One screw fastens a battery pack's plastic deck to a steel chassis post. This part stands between them, takes the clamping force and keeps the screw from being lost. Heights are from the deck's top.

1. Deck seat: bore 6.48 mm, 4 mm deep.
2. Post: 6 mm across, top at -9.5 mm.
3. Screw: M3, threaded 4.5 mm from its tip; then a neck 2.3 mm in diameter and 5.8 mm long. The head is 6.5 mm across. Undone, its tip is at -9.2 mm; it travels 4.5 mm down until the head lands at 1.2 mm.
4. Spring under the head: 4.6 mm outside diameter, lower end at -3 mm.
5. Clamping force: up to 1,000 N. The deck must not carry it.
6. The screw may be put in before this part is finished.
7. 50,000 a year.

The force has to go from head to post through metal, so this is a steel tube 10.7 mm long whose foot stands on the post. A flange of 7.3 x 1.2 mm rests on the deck and holds it down. The body is 6.5 mm in diameter; a rolled knurl, which stands 0.1 mm higher and is drawn plain, grips the seat when it is set by ultrasound.

The upper bore is 4.9 mm, for the spring. That is the thinnest section, 14.3 mm², so 1,000 N makes 70 MPa. Below the spring the bore is 3.15 mm and guides the thread.

To keep the screw, a groove is swaged round the body once the screw is inside. It pushes in a lip 1 mm thick with a 2.5 mm hole: the neck slides through it, but the 3 mm thread cannot. This needs a soft steel, so I use C10C, cold headed and nickel plated.

CAD program (CadQuery, mm):

```python
"""Ferrule. With the screw in it, a groove is swaged round it, and a lip closes behind the thread"""

import cadquery as cq

LOW_Z = 16
FERRULE_D, FERRULE_BORE, FERRULE_Z, FLANGE = 6.5, 4.9, 6.5, (7.3, 1.2)
GUIDE_D, LIP_D, LIP_T, SWAGE_D = 3.15, 2.5, 1, 6.2
THREAD_L = 4.5
TIP_CLEAR = 0.3
SPRING_Z = 13
LIP_Z = FERRULE_Z + TIP_CLEAR + THREAD_L


def tube(outer, inner, length, z):
    return (
        cq.Workplane("XY", origin=(0, 0, z))
        .circle(outer / 2)
        .circle(inner / 2)
        .extrude(length)
    )


def ferrule_profile():
    """(r, z) from the flange's underside, before it is swaged: a pocket for the spring over a bore that guides the thread."""
    r, bore, end, seat = FERRULE_D / 2, FERRULE_BORE / 2, FERRULE_Z - LOW_Z, SPRING_Z - LOW_Z
    return [(GUIDE_D / 2, end), (r - 0.2, end), (r, end + 0.5), (r, 0), (FLANGE[0] / 2, 0),
            (FLANGE[0] / 2, FLANGE[1]), (bore, FLANGE[1]), (bore, seat), (GUIDE_D / 2, seat)]


ferrule = (
    cq.Workplane("XZ")
    .polyline(ferrule_profile())
    .close()
    .revolve(360, (0, 0, 0), (0, 1, 0))
    .cut(tube(FLANGE[0], SWAGE_D, LIP_T, LIP_Z - LOW_Z))
    .union(tube(FERRULE_BORE, LIP_D, LIP_T, LIP_Z - LOW_Z))
)

result = ferrule
```
